A gripper's two slides must always move equally and in opposite directions. Each has a rack, and your gear sits between them.

The racks are module 1 with a 20 degree pressure angle. Their pitch lines lie 9 mm to either side of the gear's axis. The gear turns freely on a fixed brass axle of 5 mm, between a floor and a flange that are 4.8 mm apart. It swings through about 90 degrees and back, a few times per flight, and is greased. When the servo stalls, each rack loads a tooth with 29 N.

The aircraft is small, so grams count, and it works outdoors in dry weather. Quantity: ten a year.

The pitch lines settle the count: 2 x 9 / 1 = 18 teeth, just above the 17 at which a 20 degree tooth would be undercut.

Width is free up to 4.8 mm. I take 4.2 mm, which leaves 0.6 mm of end play in all. The tooth stress is then about 29/(4.2 x 1 x 0.308) = 22 MPa, acceptable for a printing resin that breaks near 50 MPa. A narrower gear would save almost nothing and load the teeth more.

Resin printing draws the involute directly, so the gear needs no cutter. It lies flat, with teeth and bore upright. Printed teeth vary a little, so I thin them by 0.125 mm at the pitch line, which leaves some backlash.

The bore is 5.25 mm, with a small lead-in at the top. Both racks push the gear the same way, 58 N in all, which is 2.8 MPa on the axle. For slow quarter turns in grease, that needs no bush.

The model, in build123d:

```python
"""Pinion."""

from math import acos, cos, degrees, pi, radians, tan
from build123d import *

FIT = 0.25  # play of printed pieces that slide or turn
UP = (Align.CENTER, Align.CENTER, Align.MIN)
MODULE, TEETH, PRESSURE, BACKLASH = 1, 18, 20, 0.25
PITCH_R = MODULE * TEETH / 2
GEAR_T = 4.2
AXLE_D = 5


def bore(start, way, d, depth, lead_in=0.0):
    """A flat-bottomed hole from a point along a direction, with a chamfer at its mouth."""
    with Locations(Plane(start, z_dir=way)):
        Cylinder(d / 2, depth, align=UP, mode=Mode.SUBTRACT)
        if lead_in:
            Cone(d / 2 + lead_in, d / 2, lead_in, align=UP, mode=Mode.SUBTRACT)


base_r, tip_r, root_r = PITCH_R * cos(radians(PRESSURE)), PITCH_R + MODULE, PITCH_R - 1.25 * MODULE
involute = lambda r: tan(acos(base_r / r)) - acos(base_r / r)
flank = lambda r, s: Vector(r, 0).rotate(Axis.Z, s * degrees((pi * MODULE - BACKLASH) / 4 / PITCH_R + involute(PITCH_R) - involute(max(r, base_r))))
with BuildSketch() as tooth:
    with BuildLine():
        for s in (1, -1):
            Line(flank(root_r - 0.2, s), flank(base_r, s))
            ThreePointArc(flank(base_r, s), flank(PITCH_R + 0.1, s), flank(tip_r, s))
        for r in (root_r - 0.2, tip_r):
            Line(flank(r, 1), flank(r, -1))
    make_face()
with BuildPart() as pinion:
    with BuildSketch():
        Circle(root_r)
        with PolarLocations(0, TEETH, 90):
            add(tooth.sketch)
    extrude(amount=GEAR_T)
    bore((0, 0, GEAR_T), (0, 0, -1), AXLE_D + FIT, GEAR_T, 0.3)

result = pinion.part
```
